- Closes the round pocket in a robot link's shoulder hub and lets a cable harness in along the joint's axis.
- Datum: the joint's axis and the hub's machined face.
- The pocket is 216 mm wide; the flat face round it reaches out to 275 mm.
- Four M6 threads, 12 mm deep, lie on a 242 mm circle at 45° to the link's length.
- The 24 mm harness passes the centre in a rubber grommet made for a 48 mm hole in a 3 mm wall.
- The joint turns through 190°. The harness twists and pulls lightly; there is no other load.
- Workshop air with grinding dust. Fitters take the lid off by hand.
- 20 a year.

The grommet settles the thickness: its groove takes a 3 mm wall. With almost no load, a flat disc of 5052 aluminium is enough, laser cut and powder coated. A dished lid would need a tool that 20 pieces a year cannot repay.

The disc is 262 mm across. It laps the face by (262 − 216) / 2 = 23 mm all round and stays inside the face's 275 mm edge. Four 6.6 mm holes on the 242 mm circle leave 6.7 mm of metal to the rim. An M6 × 12 screw then has 9 mm in the thread.

The 48 mm hole sits on the joint's axis, so the harness twists there and is not dragged round a circle. Rim and centre hole are broken by 0.25 mm for the fitter's hands and the rubber. The small screw holes are only deburred.

CAD program (FreeCAD, mm):

```python
"""Shoulder lid as it is cut; the 0.25 edge break is dressed by hand before coating, and is not drawn."""

import math
import FreeCAD as App
import Part
from FreeCAD import Vector

CLEAR = {3: 3.4, 4: 4.5, 5: 5.5, 6: 6.6, 8: 9, 10: 11, 12: 13.5, 16: 17.5, 20: 22}


def polar(r, angle):
    return r * math.cos(math.radians(angle)), r * math.sin(math.radians(angle))


def ring(pcd, n, start=None):
    """A bolt circle that straddles the x axis, unless it is given a start."""
    return [polar(pcd / 2, (180 / n if start is None else start) + 360 * k / n) for k in range(n)]


def make_disc(d, t, holes):
    disc = Part.makeCylinder(d / 2, t)
    for hole, centres in holes:
        for x, y in centres:
            disc = disc.cut(Part.makeCylinder(hole / 2, t + 2, Vector(x, y, -1)))
    return disc


H_LID_T = 3


def lid_screws(pocket):
    return ring(pocket + 26, 4)


H_GROMMET = 48

pocket = 216

result = make_disc(pocket + 46, H_LID_T, [(H_GROMMET, [(0, 0)]), (CLEAR[6], lid_screws(pocket))])
Part.show(result)
```
